Needed 600 times a year, this is the front bearing of a dividing head's hand-turned spindle; it takes 1,690 N sideways, 1,000 N endways when the spindle stands upright, and must allow wear to be taken up by drawing the spindle back up to 1.5 mm. Counted from the front face of the iron body's boss, the body's 70 mm bore runs 56 mm back; the spindle's cone narrows from 60 mm at 5 mm forward to 54 mm at 55 mm back; a steel thrust ring, 64 mm inside and 80 mm outside, turns in the plane 5 mm forward; and oil comes from above at 9 mm back. Just ahead turns an 88 mm ring with a line at every degree, which must be readable here to 15 minutes or finer, among chips and coolant.

Bronze CuSn12 suits a slow, oiled steel spindle. The bush is turned from cast tube and pressed into the body with 0.035 mm of interference; the cone is lapped.

The cone tapers 1 in 10 on diameter, so 1.5 mm of draw takes up 0.15 mm of wear. That is 2.9° a side, less than the 6.8° friction angle at 0.12, so a spindle pushed in would wedge. A flange, 88 mm in diameter and 5 mm thick, therefore takes the thrust on its front face: 1,000 N on about 1,580 mm² is 0.6 MPa. Sideways the cone bears 1,690 / (57 × 60) = 0.5 MPa. The wall is 8 mm at the back and 5 mm in front.

The flange matches the degree ring's diameter and carries its vernier. Seven lines divide 11° into six parts of 1°50′, which reads 10 minutes. A 3 mm hole leads oil to the cone.

CAD program (OpenSCAD, mm):

```openscad
// Cone bush. z runs forward along the spindle, with the front face of the body's boss at z = 87; +x is up.

$fn = 96;

TIGHT = 0.035;
EDGE = 0.5;
OIL_WAY = 3;
VERNIER_TICKS = [for (k = [-3:3]) k * 11 / 6];  // six parts on eleven degrees read ten minutes
BOSS_Y = 87;
BUSH_D = 70;
TICK = 0.2;
CONE_D = 60;
CONE_RATE = 0.1;
CONE_Y = [32, 92];
DIAL_D = 88;
BOSS_OILER_Y = 78;

CONE_SMALL = CONE_D - CONE_RATE * (CONE_Y[1] - CONE_Y[0]);

// The half section through points [radius, z]; outer corners are chamfered.
module section() {
    boss_r = (BUSH_D + TIGHT) / 2;
    dial_r = DIAL_D / 2;
    taper = CONE_RATE / 2 * EDGE;

    polygon([
        // outside
        [boss_r - EDGE, CONE_Y[0]],
        [boss_r, CONE_Y[0] + EDGE],
        [boss_r, BOSS_Y],
        [dial_r - EDGE, BOSS_Y],
        [dial_r, BOSS_Y + EDGE],
        [dial_r, CONE_Y[1] - EDGE],
        [dial_r - EDGE, CONE_Y[1]],
        // bore
        [CONE_D / 2 + EDGE, CONE_Y[1]],
        [CONE_D / 2 - taper, CONE_Y[1] - EDGE],
        [CONE_SMALL / 2 + taper, CONE_Y[0] + EDGE],
        [CONE_SMALL / 2 + EDGE, CONE_Y[0]]
    ]);
}

module engraved(r, angles, start, end) {
    for (angle = angles)
        rotate([0, 0, angle])
            translate([0, 0, start])
                linear_extrude(height = end - start)
                    polygon([[r - TICK, 0], [r + TICK, -TICK], [r + TICK, TICK]]);
}

difference() {
    rotate_extrude($fn = 360)
        section();

    translate([0, 0, BOSS_OILER_Y])
        rotate([0, 90, 0])
            cylinder(d = OIL_WAY, h = BUSH_D);

    engraved(DIAL_D / 2, VERNIER_TICKS, BOSS_Y, CONE_Y[1] + TICK);
}
```
